A pair of these hangs a table on a balcony handrail 10 to 120 mm wide and 40 mm deep. The datum is the plane of the rail's top and its near face. Each sits flat on the rail side of a 20 mm wide upright. At the lowest setting of the table's height range, which must be at least 40 mm, an M6 screw comes through the upright 79 mm below the datum and reaches 4 mm past its face; another M6 screw, with a 16 mm washer, enters from the rail side 77 mm lower. Behind the rail a 20 mm wide jaw is drawn up from below by an M6 stud with a 14.2 mm flange, 17 or 35 mm beyond the rail's far face. Per side, the rail bears 150 N and pulls with 157 N, 12 mm below its top. Outdoor use, 40,000 a year.

An L of 20 × 4 mm strip lies on the rail and flat on the upright. The leg is weakest at the upper screw: 157 N × (79 − 12) mm / 37 mm³ = about 280 MPa. That calls for S355; S235 would yield.

Three tapped holes, 29, 54 and 79 mm down, give 50 mm of height in steps. The screw carries the weight in shear, so the setting cannot slip, and it ends flush with the 4 mm leg. The lower screw runs in a 7 mm slot that covers all three settings.

The 168 mm arm has three 6.5 mm slots, with end centres at 43 to 77, 95 to 117 and 135 to 157 mm. With the jaw's two stud places they take rails from 8 to 140 mm, and 11.5 mm webs remain between them.

Slots are pierced and the strip cropped and folded, with an 8 mm inside radius. Then the holes are drilled and tapped. Zinc and powder follow, with the threads masked for the powder.

The model, in CadQuery:

```python
"""Hook. The arm lies on the handrail. The height screw in one of the tapped holes carries the table; the screw in the slot keeps the leg upright."""

import cadquery as cq

SCREW_Z = 274
HEIGHT_SCREW_Z = 351  # this screw comes through the upright from the front and ends flush with the hook's face on the rail
M6, M6_CLEAR = 6, 6.5
STRIP_W, STRIP_T, STRIP_R = 20, 4, 8
END_RISE, END_CHAMFER = 5, 1.5  # the leg's round end; the arm's corners
SEAT_Z, HOOK_LEG, HOOK_ARM = 430, 190, 168
HEIGHTS = (0, -25, -50)  # the hook's settings, a tapped hole for each
LEG_SLOT_W, LEG_SLOT_END = 7, 167  # the lower end's centre, below the seat; the upper end stops the hook at its lowest, where the table is highest
ARM_SLOTS = ((43, 77), (95, 117), (135, 157))  # end centres
HOOK_HOLES = [SEAT_Z + height - HEIGHT_SCREW_Z for height in HEIGHTS]
LEG_SLOT = (SEAT_Z + HEIGHTS[-1] - SCREW_Z, LEG_SLOT_END)


def bent_strip(width, arm, leg, radius, rise):
    """An L of strip. Its inside corner is the x axis; the arm runs to -y, the leg to -z and ends in an arc."""
    strip = (
        cq.Workplane("YZ")
        .moveTo(-arm, 0)
        .lineTo(-radius, 0)
        .tangentArcPoint((0, -radius), relative=False)
        .lineTo(0, -leg)
        .lineTo(STRIP_T, -leg)
        .lineTo(STRIP_T, -radius)
        .tangentArcPoint((-radius, STRIP_T), relative=False)
        .lineTo(-arm, STRIP_T)
        .close()
        .extrude(width / 2, both=True)
        .faces("<Y")
        .edges("|Z")
        .chamfer(END_CHAMFER)
    )
    below_end = (
        cq.Workplane("XZ")
        .moveTo(-width / 2, rise - leg)
        .threePointArc((0, -leg), (width / 2, rise - leg))
        .lineTo(width / 2, -leg - rise)
        .lineTo(-width / 2, -leg - rise)
        .close()
        .extrude(-STRIP_T)
    )
    return strip.cut(below_end)


hook = bent_strip(STRIP_W, HOOK_ARM, HOOK_LEG, STRIP_R, END_RISE)

leg_openings = (
    cq.Workplane("XZ")
    .pushPoints([(0, -sum(LEG_SLOT) / 2)])
    .slot2D(LEG_SLOT[1] - LEG_SLOT[0] + LEG_SLOT_W, LEG_SLOT_W, 90)
    .pushPoints([(0, -down) for down in HOOK_HOLES])
    .circle(M6 / 2)
    .extrude(-STRIP_T)
)
hook = hook.cut(leg_openings)

for near, far in ARM_SLOTS:
    arm_slot = (
        cq.Workplane("XY")
        .pushPoints([(0, -(near + far) / 2)])
        .slot2D(far - near + M6_CLEAR, M6_CLEAR, 90)
        .extrude(STRIP_T)
    )
    hook = hook.cut(arm_slot)

result = hook
```
